Below a machine's feeder opening, a strip of the front is still open between the lower panel and a chute for spent tape. This part closes it, and operators' hands and used tape pass over it all day. Measured from the machine's middle, the gap runs from 290 to 963 mm. The panel below ends 509 mm above the floor, and the chute's underside is at 591 mm.

Behind the gap lies a steel frame rail with two M5 threads, 346 and 950 mm from the middle and 537 mm up. The rail is part of a weldment, so its holes may be a little off. The machine's other half is a mirror image, which makes 120 a year.

Hands shouldn't meet a cut edge, so the top is a bend: a face 78 mm high and a flange 24 mm deep that turns back into the machine. The flange also stiffens the long strip. It is 2 mm DC01, laser cut, deburred, bent and powder coated.

The bend alone doesn't keep hands off a cut edge. Over a width of 530 mm the chute's own front edge, 2 mm thick, ends flush with the strip's face and 2 mm above its top, so hands and tape meet that edge first. The chute's designer is therefore asked to round it to a radius of 1 mm, above and below, along its whole width before the chute is coated. On 2 mm sheet that makes the edge a half-round, and it takes nothing from the 2 mm gap over the strip, which keeps its shape. Hands are safe from a cut edge here only with the chute rounded.

At 671 mm long the strip leaves 1 mm at each end. It starts 2 mm above the lower panel and ends at 589 mm, 2 mm under the chute.

The rail's threads aren't symmetrical about the strip: they lie 280.5 mm to one side of its middle and 323.5 mm to the other. Pierced at both distances on both sides, the same piece fits either half of the machine, and two holes stay unused. All four are 6.6 mm, which gives an M5 screw room for the frame's errors.

The part in CadQuery (millimetres):

```python
"""Sill. x is measured from the strip's own middle, y inward from its front face, and z up from the floor."""

import cadquery as cq

PANEL_HOLE = 6.6  # an M5 cover screw, with room for welded frames

SKIN = 2
PANEL_X, PANEL_SEAM, SILL_Z, SILL_END = (291, 999), 509, 589, 962
PANEL_SCREW_X = (346, 950)
SILL_SCREW_Z = 537


def make_sill():
    half, middle = (SILL_END - PANEL_X[0]) / 2, (SILL_END + PANEL_X[0]) / 2
    bend = 2 * SKIN  # outside radius
    sill = (
        cq.Workplane("YZ")
        .moveTo(24, SILL_Z)
        .lineTo(bend, SILL_Z)
        .tangentArcPoint((0, SILL_Z - bend), relative=False)
        .lineTo(0, PANEL_SEAM + 2)
        .lineTo(SKIN, PANEL_SEAM + 2)
        .lineTo(SKIN, SILL_Z - bend)
        .tangentArcPoint((bend, SILL_Z - SKIN), relative=False)
        .lineTo(24, SILL_Z - SKIN)
        .close()
        .extrude(half, both=True)
    )
    holes = (
        cq.Workplane("XZ")
        .pushPoints([(s * (x - middle), SILL_SCREW_Z) for x in PANEL_SCREW_X for s in (-1, 1)])
        .circle(PANEL_HOLE / 2)
        .extrude(-SKIN)
    )
    return sill.cut(holes)


result = make_sill()
```
